A microscope has a coarse focus knob on each side, with a fine knob outside it. We need the shaft that turns with the coarse knob. One design serves both sides, so the yearly number is 4,000.

Distances x in mm, outwards from the microscope's middle:
- The fine knobs' 4 mm shaft runs right through and turns independently. A pinion on it reaches x = 7.5.
- On one side a gear wheel, bore 8, is locked on by a set screw, x = 8 to 17.
- The shaft drives a lift wheel of 100 teeth, module 0.5, 5 to 1, at 30 mm centres, x = 17.5 to 21.5. Tooth force is at most 44 N.
- Bearing: a bush of 8 mm bore, x = 23 to 40, with a 0.5 mm washer at each end. The bush holds the shaft endways.
- Knob: a plastic hub, bore 7.4, x = 40.5 to 54, pressed on; torque up to 0.34 N m.
- The shaft goes in from outside through a 12 mm hole.

Everything here sits on one axis, so the shaft is a single turned piece, 45 mm long, with its pinion cut in the solid. The bore is reamed to 4.03 mm for the fine shaft.

Five to one against 100 teeth means 20 teeth, 11 mm over the tips, which pass through the 12 mm hole. They run from x = 17 to 22.4 and cover the lift wheel on both sides. At 44 N they see 44 / (4 x 0.5 x 0.32) = 69 MPa, which free-cutting steel 11SMnPb30 stands.

The body is 7.97 mm from end to end of the bearing and the gear seat, so bush and wheel share one diameter. The tooth roots, at 8.75 mm, stand above it, and the hob runs out freely.

The outer end of the teeth faces the inner washer, and the knob's hub faces the outer one. Between them the shaft has 0.1 mm of end play.

The knob's seat is knurled to 7.49 mm, 0.09 mm over the hub's bore. The step behind it, at x = 40.5, stops the hub.

CAD program (CadQuery, mm):

```python
"""Coarse shaft, standing on Z: z here is the brief's x, from the microscope's middle."""

from math import acos, cos, pi, radians, sin, tan
import cadquery as cq

MODULE = 0.5
PINION = 20
BACKLASH = 0.02
TOOTH = pi * MODULE
BUSH_END = 40
JOURNAL = 7.97
KNOB_SEAT = 7.49
SHIM_T = 0.5
COARSE_WHEEL_X = 8
COARSE_TEETH = (17, 22.4)


def turned(*profile):
    """Revolves a closed outline of (diameter, height) about Z."""
    outline = [(d / 2, z) for d, z in profile]
    return cq.Workplane("XZ").polyline(outline).close().revolve(360, (0, 0, 0), (0, 1, 0))


def teeth(count, z0, z1):
    """Involute teeth of 20 degrees, the first on +X."""
    pitch_r = MODULE * count / 2
    base, root, tip = pitch_r * cos(radians(20)), pitch_r - 1.25 * MODULE, pitch_r + MODULE

    def involute(r):
        a = acos(min(base / r, 1))
        return tan(a) - a

    def point(r, k, side):
        half = (TOOTH / 2 - BACKLASH) / 2 / pitch_r + involute(pitch_r) - involute(r)
        if r == root:
            half += 0.1 / r
        angle = 2 * pi * k / count + side * half
        return r * cos(angle), r * sin(angle)

    outline = cq.Workplane("XY", origin=(0, 0, z0)).moveTo(*point(root, 0, -1))
    for k in range(count):
        if k > 0:
            outline = outline.lineTo(*point(root, k, -1))
        outline = (
            outline.threePointArc(point(pitch_r, k, -1), point(tip, k, -1))
            .lineTo(*point(tip, k, 1))
            .threePointArc(point(pitch_r, k, 1), point(root, k, 1))
        )
    return outline.close().extrude(z1 - z0)


result = (
    turned(
        (0, COARSE_WHEEL_X),
        (7.4, COARSE_WHEEL_X),
        (JOURNAL, COARSE_WHEEL_X + 0.5),
        (JOURNAL, BUSH_END + SHIM_T),
        (KNOB_SEAT, BUSH_END + SHIM_T),
        (KNOB_SEAT, 52),
        (7, 53),
        (0, 53),
    )
    .union(teeth(PINION, *COARSE_TEETH))
    .faces(">Z")
    .workplane(origin=(0, 0, 53))
    .hole(4.03)
)
```
